Turning a knob must shift a reel unit 3 mm either way, and the unit must then stay put. Design the spindle between knob and reel unit. Distances are from the rear face of a 3 mm bracket.

Behind the bracket:
- a nylon washer, 6.4 x 12 x 1 mm, against the face, to take the thrust
- a block 13 mm thick, fitted after the spindle: bore 6.1 mm, with a recess 12.5 mm wide and 3.4 mm deep at the bracket
- the knob, its hub starting at 15.75 mm, bore 6 mm and 13 mm deep, with an M3 set screw through the hub

In front:
- the bracket's 6.6 mm hole
- a spring of 7.2 mm bore round the spindle
- the reel unit's brass slide, threaded M6 x 1 from 20 to 30 mm at mid-travel
- a 7 mm thick M6 lock nut from 33 mm, as the travel stop

The spring pushes the slide forwards with 23 to 42 N, and a user may pull the reel with 50 N more. Wiped with ethanol; 80 a year.

M6 x 1 gives 1 mm a turn, so three turns cover each direction. Its lead angle is 3.4 degrees against a friction angle of about 8.5, so the setting holds without a clamp.

The spindle is turned from 303 stainless in one piece with its collar. The collar, 10 mm across and 2 mm thick, bears on the nylon washer, which keeps it off the bracket. The worst pull is 42 + 50 = 92 N. On the 46 mm² where collar and washer meet, that is 2 MPa. In the recess the collar keeps 0.4 mm of play, so it cannot bind.

Behind the collar the shaft is 5.95 mm, free in the block's bore and in the knob, whose set screw then grips it. The block slides on over it from the rear.

In front the spindle is 6 mm. It stays plain through washer and bracket, so no thread rubs there, and is threaded from just beyond the bracket to its end. It reaches 2 mm past the lock nut. The whole piece is 70.75 mm long.

The part in build123d (millimetres):

```python
"""Align screw, along z, which points forwards from the knob to the reel unit.

z = 0 is the front of the knob's hub, 15.75 mm behind the bracket's rear face.
KNOB_Y is that place counted from the reel unit's rear face at mid-travel, 6 mm in front of the bracket's rear face.
"""

from build123d import *

ABOVE = (Align.CENTER, Align.CENTER, Align.MIN)
KNOB_SHAFT = 5.95
KNOB_BORE = 13
SHIFT = 3
KNOB_Y = -21.75
ANGLE_T = 3
ALIGN_COLLAR = (10, 2)
ALIGN_WASHER = (12, 1)


def turned(*steps, start=0, edge=0.4):
    """A round piece along z from its steps (diameter, length), both ends chamfered."""
    with BuildPart() as piece:
        for d, length in steps:
            with Locations((0, 0, start)):
                Cylinder(d / 2, length, align=ABOVE)
            start += length
        if edge:
            ends = piece.edges().filter_by(GeomType.CIRCLE).group_by(Axis.Z)
            chamfer(ends[0] + ends[-1], edge)
    return piece.part


result = turned((KNOB_SHAFT, KNOB_BORE - KNOB_Y - SHIFT - ANGLE_T - ALIGN_WASHER[1] - ALIGN_COLLAR[1]), ALIGN_COLLAR, (6, 43), start=-KNOB_BORE)
```
